Please design the hand covering for one steel handle of a pair of pipe pliers. With x measured from the pivot along the handle, the bare steel starts at a collar at x = 61 mm, where it is 15 mm wide and 7 mm thick. It fills out to 12 × 12 mm at x = 84, narrows to 8.5 × 12 mm at x = 210 and ends, rounded, at x = 219.5. Its centre line drifts sideways from y −26.5 to about −37 mm. The corners are rounded and the sides lean 7° from the widest line.

The other handle gets a covering of the same thickness. Bare, the two come within 17 mm of each other; at least 12 mm must remain. Hands squeeze with up to 500 N, often wet or oily, and the covering must not creep or turn. No electrical insulation is asked for. The plant can mould plastic but cannot dip it. Quantity: 100,000 a year.

Soft TPE is moulded straight onto the finished handle and locks round its thin neck. A separate sleeve would have to pass over the 12 mm thick part and still hold at the 7 mm neck, and could creep with oily hands.

The skin is an even 1.2 mm all round, so it follows the handle's changing section and fills evenly. Two such skins take 2.4 mm of the 17 mm between the handles and leave 14.6 mm.

It starts at the collar and runs 161.5 mm, closing over the steel's end in a rounded cap that reaches 3 mm past it. The outer corners keep the steel's rounding plus the wall, so no sharp edge presses into the palm.

The part in CadQuery (millimetres):

```python
"""Groove grip."""

from math import cos, radians, sin, tan
import cadquery as cq

DRAFT = 5
EDGE = 1  # radius of the forged edges
JOINT = 12.2  # over both halves; the jaws are as thick
WEB = 4.7  # thickness of the groove half's shank
NECK = 7  # thickness of both handles at the grips' collars
GROOVE_PARTING = 3.5
SLOT_ANGLE = -18  # to the handles
SHANK_WIDTH = 30.5
SHANK_SIDE = SHANK_WIDTH / 2
GRIP_WALL = 1.2
HANDLE_INSET, HANDLE_LEAN = 0.1, 7
GROOVE_COLLAR = 61
GROOVE_HANDLE = [(GROOVE_COLLAR, -26.5, 15, NECK), (68, -27.5, 13.5, 9.5), (76, -28.5, 12.5, 11.5), (84, -29.5, 12, 12), (94, -30.5, 12, 12), (108, -32, 11.5, 12),
                 (124, -33.5, 11, 12), (141, -35, 11, 12), (162, -36.5, 10.5, 12), (180, -37, 10, 12), (196, -37, 9.5, 12), (210, -36.5, 8.5, 12)]
STEEL_END = [(4.5, 0.85), (7.5, 0.55), (9.5, 0.2)]  # past the last row: (distance, scale of its section)
GRIP_END = [(5, 0.9), (8.5, 0.7), (11, 0.4), (12.5, 0.1)]
END_DROOP = -0.03


def on_slot(along, across):
    """A corner given along and across the slot."""
    a = radians(SLOT_ANGLE)
    return along * cos(a) - across * sin(a), along * sin(a) + across * cos(a)


# The end of the shank that reaches into the grip's collar
GROOVE_OUTLINE = [(63, -34.5), (63, -19.5), (53, -14.5), on_slot(56, -SHANK_SIDE)]
GROOVE_SIDE = [(56.5, 0), (GROOVE_COLLAR + 0.5, 0), (GROOVE_COLLAR + 1, GROOVE_PARTING),
               (GROOVE_COLLAR + 0.5, 7.5), (56.5, (7.5 + WEB) / 2)]


def handle_middle(thickness):
    """Height of a handle's widest line: each handle is flat on its half's outer side."""
    return HANDLE_INSET + thickness / 2


def handle_section(width, thickness, wall, size=1):
    """A rounded bar that leans in from its widest line, grown by a wall."""
    w, t, corner = (size * v for v in (width / 2 + wall, thickness / 2 + wall, thickness / 5 + wall))
    flat = w - t * tan(radians(HANDLE_LEAN))
    wire = cq.Wire.makePolygon([(w, 0, 0), (flat, t, 0), (-flat, t, 0), (-w, 0, 0), (-flat, -t, 0), (flat, -t, 0)], close=True)
    wire = wire.fillet2D(2 * t, [v for v in wire.Vertices() if abs(v.Y) < 1e-5])
    return wire.fillet2D(corner, [v for v in wire.Vertices() if abs(v.Y) > t - 1e-5])


def handle(rows, end, wall=0):
    """A loft through the rows, and its rounded end."""
    sections = [
        handle_section(width, thickness, wall).moved(cq.Plane.named("YZ", (x, y, handle_middle(thickness))).location)
        for x, y, width, thickness in rows
    ]
    x, y, width, thickness = rows[-1]
    end_sections = [
        handle_section(width, thickness, wall, size).moved(
            cq.Plane.named("YZ", (x + beyond, y + beyond * END_DROOP, JOINT / 2)).location)
        for beyond, size in [(0, 1), *end]
    ]
    body = cq.Workplane(obj=cq.Solid.makeLoft(sections))
    return body.union(cq.Workplane(obj=cq.Solid.makeLoft(end_sections)))


# Shank end: side view trimmed to the drafted outline, its edges rounded
core = (
    cq.Workplane("XY", origin=(0, 0, GROOVE_PARTING))
    .polyline(GROOVE_OUTLINE).close()
    .extrude(8, both=True, taper=DRAFT)
)
shank = (
    cq.Workplane("XZ")
    .polyline(GROOVE_SIDE).close()
    .extrude(60, both=True)
    .intersect(core)
    .faces("<Z or >Z").edges("not |Y")
    .fillet(EDGE)
)

forging = handle(GROOVE_HANDLE, STEEL_END).union(shank)

result = handle(GROOVE_HANDLE, GRIP_END, GRIP_WALL).cut(forging)
```
